- Carries a mower's drive wheel and passes the gearmotor's torque to it.
- Positions run outward along the axis from the bearing housing's inner face, in mm.
- Gearmotor: male hexagon, 6 across flats, from 1.1 to 13.1.
- Two 6001 bearings (12 x 28 x 8) at 7.4 to 15.4 and 25 to 33; inner rings 17.1 outside.
- Lip seal for a 12 mm shaft at 34 to 41.
- Wheel hub: hexagon bore 10.08 across flats, from 45 to 57. An M5 x 14 screw, head at 61.5, clamps the wheel.
- Torque 4.5 N·m, peak 6.5; 300 N across the shaft at 47 when the mower drops off a kerb.
- Wet grass and fertiliser outside the seal.
- 30,000 needed each year.

Bearing and seal seats must run true to each other, so the shaft is turned and then ground on them. Stainless 303 machines well and resists rust under the seal lip.

The seats are 12.006 mm, a light press in the bearings. A 15 mm collar fills the 9.6 mm between the inner rings and stays below their 17.1 mm outside. In a square corner a grinding wheel leaves a radius, and one over the 0.3 mm that a 6001 clears would hold its ring off the collar. So each seat has a turned relief beside the collar, 1 mm wide and 0.2 mm deep, where the wheel runs out.

The kerb load acts 18 mm outside the outer bearing's middle: 5,400 N·mm / 170 mm³ = 32 MPa. The hexagon socket is 12 mm deep and engages the motor's shaft for 11 mm. At its corners 2.5 mm of wall remain, and peak torque gives about 22 MPa there. The reliefs, 11.6 mm across, cost little: peak torque gives about 23 MPa in the inner one, and the kerb load 29 MPa in the outer one.

The outer end is a 10 mm hexagon, 11.5 across corners, so it can be milled complete from the 12 mm diameter. It ends 0.2 mm inside the hub's face, so the M5 screw clamps the wheel and not the shaft's end.

The part in CadQuery (millimetres):

```python
"""Wheel shaft. A hexagon socket takes the gearbox's shaft; the hub sits on the hexagon at the outer end."""

from math import sqrt
import cadquery as cq

BEARING_GRIP = 0.006  # k5 on a shaft
WHEEL_BEARING, WHEEL_BEARING_ZS = (12, 17.1, 28, 8), (7.4, 25)  # 6001: bore, inner ring, outside, width
GEARBOX_HEX = 6
SHAFT_START, SHAFT_COLLAR, SHAFT_HEX, SHAFT_SOCKET, SHAFT_TAP = 2, 15, 10, 12, 12
SEAT_RELIEF = (1, 0.2)  # in each bearing seat beside the collar, where the grinding wheel runs out: width; depth, and radius at the collar
HUB_Z = 45
HUB_T = 12


def turned(corners):
    """A solid of revolution about z from (radius, z) corners."""
    return cq.Workplane("XZ").polyline(corners).close().revolve(360, (0, 0, 0), (0, 1, 0))


def tapped(d, mouth, floor):
    """A blind hole at its thread's size, with the tap drill's hole running on beyond it."""
    way = 1 if floor > mouth else -1
    drill, run_on = {3: (2.5, 1.5), 4: (3.3, 2), 5: (4.2, 2.5)}[d]
    end = floor + way * run_on
    return turned([(0, mouth), (d / 2, mouth), (d / 2, floor), (drill / 2, floor), (drill / 2, end), (0, end + way * 0.3 * drill)])


r, collar, end = (WHEEL_BEARING[0] + BEARING_GRIP) / 2, SHAFT_COLLAR / 2, HUB_Z + HUB_T - 0.2
first, second = WHEEL_BEARING_ZS[0] + WHEEL_BEARING[3], WHEEL_BEARING_ZS[1]
wide, deep = SEAT_RELIEF
root = r - deep

shaft = (
    cq.Workplane("XZ")
    .moveTo(0, SHAFT_START)
    .lineTo(r - 0.5, SHAFT_START)
    .lineTo(r, SHAFT_START + 0.5)
    .lineTo(r, first - wide)
    .lineTo(root, first - wide + deep)
    .lineTo(root, first - deep)
    .tangentArcPoint((root + deep, first), relative=False)
    .lineTo(collar, first)
    .lineTo(collar, second)
    .lineTo(root + deep, second)
    .tangentArcPoint((root, second + deep), relative=False)
    .lineTo(root, second + wide - deep)
    .lineTo(r, second + wide)
    .lineTo(r, end - 2.5)
    .lineTo(r - 1, end)
    .lineTo(0, end)
    .close()
    .revolve(360, (0, 0, 0), (0, 1, 0))
)

around_hex = (
    cq.Workplane("XY")
    .workplane(offset=HUB_Z)
    .circle(SHAFT_COLLAR / 2)
    .polygon(6, 2 * SHAFT_HEX / sqrt(3))
    .extrude(end - HUB_Z)
)
shaft = shaft.cut(around_hex)

bore_end = SHAFT_START + SHAFT_SOCKET + 2
bore = turned([(0, SHAFT_START), (GEARBOX_HEX / 2, SHAFT_START), (GEARBOX_HEX / 2, bore_end), (0, bore_end + 0.3 * GEARBOX_HEX)])
socket = (
    cq.Workplane("XY")
    .workplane(offset=SHAFT_START)
    .polygon(6, 2 * (GEARBOX_HEX + 0.06) / sqrt(3))
    .extrude(SHAFT_SOCKET)
)
shaft = shaft.cut(bore).cut(socket).cut(tapped(5, end, end - SHAFT_TAP))

result = shaft
```
